The screw drives the carriage of a linear axis. Datum: the rail's motor end, positive toward the tail.

- Nut: 2.381 mm balls on a 12.4 circle, right hand, 10 mm lead, along the rail from 12 to 293. Two starts: the nut loads one, and the carriage's wipers run in both. Crest: 12.
- Fixed end: two bearings of 8 mm bore between 3 mm spacers, all from +2 to −18, then an M8 x 1 locknut 6.5 long. The bearings must slide on by hand.
- A bore of 12.5 surrounds the screw from 0.8 to 3.8.
- Coupling: 6 h7 shaft, about 10 mm of grip, ending before −40.
- Tail: bearing of 6 mm bore from 301 to 306, inner ring 8.9 across, a light press on the screw, held by a 0.7 mm circlip. End before 310.
- Torque 0.95 N m, thrust 540 N, 3,000 rpm.
- 1,500 a year.

A long thin thread bends if it is quenched after cutting. The stock is therefore shafting bought hardened, straight and already 12 mm across, the size of the crest. The ends and both starts are hard turned; the journals and thread are then ground between the same centres, so they share one axis.

The ball grooves reach down to about 10 mm. Both ends of the thread taper to 9.6 mm, so tool and wheel run out into air. At the fixed end, the face left there is the shoulder for the first spacer.

The shaft steps down to 8 and then 6 mm at the drive end, and to 8.5 and then 6 mm at the tail, so every part goes on from its own end. The bearing seat is 0.01 mm under 8 mm for hand assembly, because the locknut does the holding. The tail journal is ground to 6 k5 for its light press, and drawn at nominal size. A 6.5 mm relief ends the M8 thread.

The 6 mm drive end is the weakest in torsion: 16 × 950 / (π × 6³) = 22 MPa. On a span of about 311 mm, the first critical speed is around 12,000 rpm.

The part in CadQuery (millimetres):

```python
"""Ball screw."""

import math
import cadquery as cq

LEAD_IN = 0.3
EDGE = 0.5
RAIL_L = 300
CONFORMITY = 0.52
TRACK_PLAY = 0.005  # the nut's balls, picked in grades of 0.001, take this up and preload it
SCREW_D, LEAD, STARTS = 12, 10, 2
NUT_BALL, BALL_CIRCLE = 2.381, 12.4  # 3/32 inch balls
THREAD_END_D = 9.6
DRIVE_D, DRIVE_END = 6, -35.5  # 6 h7 for the coupling
LOCK_PITCH, LOCK_RELIEF_D, LOCK_RELIEF = 1, 6.5, 1.5  # M8 x 1
JOURNAL_SLIP = 0.01  # 8 g5: the fixed pair slides on by hand, and the locknut clamps it
CENTRE_DEEP, CENTRE_ANGLE = 2, 60  # centre holes
TAIL_STEP_D, TAIL_STEP, TAIL_JOURNAL = 8.5, 1, 7.5
CLIP_GROOVE_D = 5.7
CLIP_GROOVE = 0.8
FIXED_BORE = 8
FIXED_W = 7
TAIL_BORE = 6
TAIL_W = 5
SPACER_L = 3
LOCKNUT_L = 6.5
SPIGOT_IN = 1
SHOULDER_Y = SPACER_L - SPIGOT_IN
SEAT_END = -SPIGOT_IN - 2 * FIXED_W
LOCKNUT_Y = SEAT_END - SPACER_L
LOCK_START = LOCKNUT_Y - LOCKNUT_L - LOCK_PITCH
TAIL_BEARING_Y = RAIL_L + TAIL_STEP


def turned(outline):
    """A solid of revolution about z from its (radius, z) outline."""
    return cq.Workplane("XZ").polyline(outline).close().revolve(360, (0, 0, 0), (0, 1, 0))


def arch_arcs(ball):
    """Radius of a track's flanks, and how far their centres lie off the ball's in each direction."""
    return CONFORMITY * ball + TRACK_PLAY, (CONFORMITY - 0.5) * ball * math.cos(math.radians(45))


def ball_groove():
    """One turn of a ball thread about z, starting on +x; its gothic arch points inward."""
    radius, off = arch_arcs(NUT_BALL)
    half = math.sqrt(radius**2 - off**2)
    path = cq.Wire.makeHelix(LEAD, LEAD, BALL_CIRCLE / 2)
    start = cq.Plane(origin=(BALL_CIRCLE / 2, 0, 0), xDir=(1, 0, 0), normal=(0, math.pi * BALL_CIRCLE, LEAD))
    return (
        cq.Workplane(start)
        .moveTo(off - half, 0)
        .threePointArc((off, off - radius), (off + half, 0))
        .threePointArc((off, radius - off), (off - half, 0))
        .close()
        .sweep(path, isFrenet=True)
    )


def screw_outline():
    """(radius, position along the rail) from the drive end to the tail."""
    drive, lock, journal, body, tail, root = DRIVE_D / 2, FIXED_BORE / 2, (FIXED_BORE - JOURNAL_SLIP) / 2, SCREW_D / 2, TAIL_BORE / 2, THREAD_END_D / 2
    relief, run = LOCK_RELIEF_D / 2, body - root
    clip, end = TAIL_BEARING_Y + TAIL_W, TAIL_BEARING_Y + TAIL_JOURNAL
    return [
        (drive - EDGE, DRIVE_END), (drive, DRIVE_END + EDGE), (drive, LOCK_START),
        (lock, LOCK_START + lock - drive), (lock, LOCKNUT_Y),
        (relief, LOCKNUT_Y), (relief, LOCKNUT_Y + LOCK_RELIEF), (journal - LEAD_IN, LOCKNUT_Y + LOCK_RELIEF), (journal, LOCKNUT_Y + LOCK_RELIEF + LEAD_IN), (journal, SHOULDER_Y),
        (root, SHOULDER_Y), (body, SHOULDER_Y + run), (body, RAIL_L - run), (root, RAIL_L),
        (TAIL_STEP_D / 2, RAIL_L), (TAIL_STEP_D / 2, TAIL_BEARING_Y), (tail, TAIL_BEARING_Y), (tail, clip),
        (CLIP_GROOVE_D / 2, clip), (CLIP_GROOVE_D / 2, clip + CLIP_GROOVE), (tail, clip + CLIP_GROOVE), (tail, end - LEAD_IN), (tail - LEAD_IN, end)]


outline = screw_outline()
first, last, centre = outline[0][1], outline[-1][1], CENTRE_DEEP * math.tan(math.radians(CENTRE_ANGLE / 2))
groove = ball_groove().val()
grooves = (
    cq.Workplane("XY")
    .pushPoints([(0, 0, z) for z in range(-LEAD, RAIL_L + 1, LEAD // STARTS)])
    .eachpoint(lambda at: groove.moved(at))
)
screw = turned([(0, first + CENTRE_DEEP), (centre, first), *outline, (centre, last), (0, last - CENTRE_DEEP)]).cut(grooves)

result = screw
```
